- Needed: 1,500 a year, for the hard stop of a robot's swivel axis. The part carries a swinging dog and the two buffers that catch it.
- Datum: the centre of a machined pad on the robot's iron base, with four M16 threads, 23 deep, at (±85, ±54).
- The dog slides on the part's top face, which must lie 45 mm above the pad. It turns on an M20 screw at (0, 40), with a hub of 36 mm radius.
- Buffers: 50 mm bodies with M27 x 2 studs, 32 long, at (±77.6, −11).
- Crash load: about 90 kN along x on the dog, at y = −105.
- Apart from the dog and its buffers, nothing may stand above the top face.
- Indoors, dusty.

The top face has to stay clear, so the four M16 heads are sunk. Counterbores 26 wide and 17 deep hide heads 16 high and leave 28 mm of steel under them.

In a crash the screws share 90 kN directly, 22.5 kN each. The force lies 105 mm off the pattern's centre and adds 9,450 / (4 x 0.101 m) = 23.5 kN. Added by direction, the worst screw takes 40 kN, or 257 MPa on an M16's 157 mm². The push also lies about 58 mm above the pad, which pulls two screws with 90 x 58 / (2 x 170) = 15 kN each. High-strength screws take both.

The block is 220 x 148 x 45, so all seven holes sit in solid metal. The pivot thread runs right through. The buffer threads are 34 deep for studs of 32, and their tap drill stops 5 mm above the underside.

Thick S235 is cheap and simple to machine. The block is faced, counterbored and tapped in one set-up, then tumbled and blackened.

The part in FreeCAD (millimetres):

```python
"""Stop block. The origin lies on the robot's swivel axis, level with the base's underside; the centre of the pad, the brief's datum, is at (0, 385, 177)."""

import math
import FreeCAD as App
import Part
from FreeCAD import Vector

CLEAR = {16: 17.5}  # ISO 273 medium


def polar(radius, angle, about=(0, 0)):
    return (about[0] + radius * math.cos(math.radians(angle)), about[1] + radius * math.sin(math.radians(angle)))


def corners(a, b, about=(0, 0)):
    return [(about[0] + i * a / 2, about[1] + j * b / 2) for i, j in ((1, 1), (-1, 1), (-1, -1), (1, -1))]


BUFFER = dict(d=50, stud=27, stud_long=32, pitch=2)
BUFFER_THREAD = (BUFFER["stud"], BUFFER["stud_long"] + 2, BUFFER["pitch"])
TUNNEL = (268, 930, 172)  # the base's hollow boxes, one of which carries the pad: width, length over both, height
STOP_PAD, STOP_AT = TUNNEL[2] + 5, (0, 385)
STOP_BLOCK = (220, 148, 45)
STOP_TOP = STOP_PAD + STOP_BLOCK[2]
STOP_HOLES = corners(170, 108, STOP_AT)
DOG_R = 425
DOG = dict(long=180, hub=36, nose=16, swing=22, rest=70)  # rest: from the pivot to where it meets a buffer
DOG_FLANK = DOG["swing"] - math.degrees(math.asin((DOG["hub"] - DOG["nose"]) / DOG["long"]))
DOG_REST = polar(DOG["rest"], DOG_FLANK - 90, polar(DOG["hub"] + BUFFER["d"] / 2, DOG_FLANK, (0, DOG_R)))
DOG_PIVOT = [(0, DOG_R)]
DOG_BUFFERS = [(s * DOG_REST[0], DOG_REST[1]) for s in (1, -1)]


def drill(shape, places, steps):
    """Bores, counterbores and tapped holes, down from the top of the block; steps are (diameter, depth)."""
    for x, y in places:
        for d, depth in steps:
            shape = shape.cut(Part.makeCylinder(d / 2, depth, Vector(x, y, STOP_TOP - depth)))
    return shape


block = Part.makeBox(*STOP_BLOCK, Vector(STOP_AT[0] - STOP_BLOCK[0] / 2, STOP_AT[1] - STOP_BLOCK[1] / 2, STOP_PAD))
block = drill(block, STOP_HOLES, [(26, 17), (CLEAR[16], STOP_BLOCK[2])])
block = drill(block, DOG_PIVOT, [(20, STOP_BLOCK[2])])

# a tap drill runs three pitches past its thread
size, depth, pitch = BUFFER_THREAD
block = drill(block, DOG_BUFFERS, [(size, depth), (size - pitch, depth + 3 * pitch)])

result = block
Part.show(result)
```
